- 5,000 a year, for a quadcopter whose four arms are held between two plates. This is the upper one, and it also carries the circuit boards.
- Datum: craft centre, x right, y forward, mm.
- M3 screws come from below through the arms. At (±10.2, 36.5) and (±18.5, -28.5) they enter 5 mm posts standing on this plate.
- At (±18.5, 28.5) and (±10.2, -36.5) there is no post. The screws must find a thread here that needs no spanner.
- Boards mount on a 30.5 mm square (M3) or a 20 mm square (M2), both centred.
- With 26 N of lift at a motor, its arm pries this plate up with about 147 N near (±22, ±38).
- Transmitter nuts begin at y = -43.5.
- Dry air, live boards above, low mass wanted.

Prying by the arms decides this plate. Its four corners reach out over the arms, and the screws sit close behind the edge, so the 147 N has a lever of only 9.6 mm. Across the two holes of a corner about 14.5 mm of width remains. At 2.5 mm thickness that gives 147 × 9.6 / 15 mm³ = 94 MPa. Carbon laminate stands roughly 600 MPa, which leaves ample margin. Real phenolic, at roughly 100 MPa, would leave almost none and must not be used, although the quadcopter's parts list enters the sheet as "phenolic laminate"; that entry must be changed to carbon laminate before sheet is ordered. Carbon conducts, so the boards stand clear of the plate on nuts and grommets.

The four screws without posts get 4.2 mm holes for knurled broaching nuts, pressed in from above. The screw then pulls the nut's flange onto the plate, and 2.4 mm of laminate or more remains outside the knurl.

The plate is 85 mm long, which clears the transmitter nuts, and narrows to 33 mm at the middle. Four windows save mass between the board holes.

The model, in build123d:

```python
"""Clamp plate."""

from build123d import *

PLATE_T = 2.5
M3_HOLE, M2_HOLE = 3.2, 2.2
PRESS_NUT_HOLE = 4.2
NOSE_POST, TAIL_POST = (16.4, 72), (10.2, -91)
INNER_BOLT, OUTER_BOLT = (10.2, 36.5), (18.5, 28.5)
STACK = 30.5
SMALL_STACK = 20
WAIST = [(18.6, 42.4, 1.5), (25.8, 33.4, 1), (18.6, 16.6, 3), (18.6, 11.6, 1.5), (16.4, 9, 1.5)]  # one corner of the arm clamp
CLAMP_END = [(0, 39.5, 0), (5.6, 39.5, 1.5), (8.6, 42, 1.5)]
STACK_WINDOW = [(5.2, 24.6, 1.2), (3.3, 22.6, 1.2), (2, 12, 1.2), (5.6, 8.8, 1.2), (10.8, 20.8, 1.2)]
SIDES = (1, -1)


def rounded(corners):
    """A face from corners (x, y, radius)."""
    with BuildSketch() as face:
        with BuildLine():
            FilletPolyline(*[c[:2] for c in corners], radius=[c[2] for c in corners], close=True)
        make_face()
    return face.sketch


def flipped(corners, sx=1, sy=1):
    return [(sx * x, sy * y, r) for x, y, r in corners]


def whole(half):
    """The outline whose right half is given."""
    return rounded([c for c in half if c[0] or c[2]] + flipped([c for c in half[::-1] if c[0]], sx=-1))


def both(corners):
    return [rounded(flipped(corners, sx)) for sx in SIDES]


def pair(x, y):
    return [(sx * x, y) for sx in SIDES]


def four(x, y):
    return pair(x, y) + pair(x, -y)


def square(pitch, y=0):
    return [(px, py + y) for px, py in four(pitch / 2, pitch / 2)]


TOP_SCREWS = pair(*NOSE_POST) + pair(*INNER_BOLT) + pair(OUTER_BOLT[0], -OUTER_BOLT[1]) + pair(*TAIL_POST)
MID_POSTS = TOP_SCREWS[2:6]
PRESS_NUTS = pair(*OUTER_BOLT) + pair(INNER_BOLT[0], -INNER_BOLT[1])

front = CLAMP_END + WAIST
with BuildPart() as plate:
    with BuildSketch():
        add(whole(front + flipped(front[::-1], sy=-1)))
        add(both(STACK_WINDOW) + both(flipped(STACK_WINDOW, sy=-1)), mode=Mode.SUBTRACT)
    extrude(amount=PLATE_T)
    with Locations(*MID_POSTS, *square(STACK)):
        Hole(M3_HOLE / 2)
    with Locations(*PRESS_NUTS):
        Hole(PRESS_NUT_HOLE / 2)
    with Locations(*square(SMALL_STACK)):
        Hole(M2_HOLE / 2)

result = plate.part
```
